The back of a game cabinet needs a door that an operator can unlock and lift away. About 150 W of heat has to get out through it, and a 12 mm test finger must not get in, as there are mains parts behind.

Datum: the middle of the opening's lower outer edge. The opening is 564 wide between the side walls and 1,090 high, in 18 mm boards. Its lower and upper edges both slope 30°, with the inner corner 10.4 lower than the outer one. Cleats on the side walls, 18 in from the outer face, stop the door from going in.

The lock is a bought cam lock: body Ø19 with flats 16 apart, cam reaching 42 from the lock's centre and passing 18.7 behind the outer face. There are no hinges, as machines stand close to walls. 2,000 a year.

With the slopes given, the door can hold itself at the foot. I bevel both of its ends by 30°: the foot drops behind the lower board's raised outer edge and can't slide out, while the head is free to tilt outward. One lock at the head is then enough.

It is 18 mm plywood, 562 wide, sawn with its bevels, routed and painted all over. At 1,088.5 high it leaves 1.5 mm at the head.

The lock's centre is 1,048 up. The cam then reaches 1,090, about 10 mm past the upper board's inner corner. The hole, 16.4 x 19.5, fits the lock's flats so that it can't turn.

Two groups of nine slots, centred 130 and 940 up, let cool air in low and warm air out high. Each slot is 120 x 11, so the finger stays out, and each group opens about 116 cm². The temperature inside is to be tested.

The model, in FreeCAD:

```python
"""Rear door, drawn lying on its outer face: from the datum, y runs up the door and z into the cabinet."""

import FreeCAD as App
import Part
from FreeCAD import Vector
from math import radians, tan

WIDTH = 600
PLY = 18
HALF = WIDTH / 2 - PLY
FIT_W = 2 * HALF - 2  # what lies loose between the sides
CUT_R = 5.5
VENT_L, VENT_PITCH = 120, (150, 26)
HATCH_H = 1090
HATCH_BEVEL = 30
LOCK_D = 19
LOCK_FLATS = 16
REAR_DOOR_L = HATCH_H - 1.5
CAM_L = 42
HATCH_LOCK_Y = HATCH_H - CAM_L


def vents(y):
    """Slots too narrow for a finger."""
    end = VENT_L / 2
    flat = end - CUT_R
    outline = Part.Wire([
        Part.LineSegment(Vector(-flat, -CUT_R, 0), Vector(flat, -CUT_R, 0)).toShape(),
        Part.Arc(Vector(flat, -CUT_R, 0), Vector(end, 0, 0), Vector(flat, CUT_R, 0)).toShape(),
        Part.LineSegment(Vector(flat, CUT_R, 0), Vector(-flat, CUT_R, 0)).toShape(),
        Part.Arc(Vector(-flat, CUT_R, 0), Vector(-end, 0, 0), Vector(-flat, -CUT_R, 0)).toShape(),
    ])
    slot = Part.Face(outline).extrude(Vector(0, 0, PLY))
    dx, dy = VENT_PITCH
    return [
        slot.translated(Vector(i * dx, y + j * dy, 0))
        for i in (-1, 0, 1)
        for j in (-1, 0, 1)
    ]


slant = PLY * tan(radians(HATCH_BEVEL))
profile = [(0, 0), (REAR_DOOR_L, 0), (REAR_DOOR_L - slant, PLY), (-slant, PLY), (0, 0)]
board = Part.Face(
    Part.makePolygon([Vector(-FIT_W / 2, y, z) for y, z in profile])
).extrude(Vector(FIT_W, 0, 0))

# the lock's flats keep it from turning
lock_w, lock_h = LOCK_FLATS + 0.4, LOCK_D + 0.5
lock_hole = Part.makeBox(
    lock_w, lock_h, PLY, Vector(-lock_w / 2, HATCH_LOCK_Y - lock_h / 2, 0)
)
lock_hole = lock_hole.makeFillet(
    CUT_R, [e for e in lock_hole.Edges if e.BoundBox.ZLength > PLY / 2]
)

door = board.cut(vents(130) + vents(HATCH_H - 150) + [lock_hole])

result = door
Part.show(result)
```
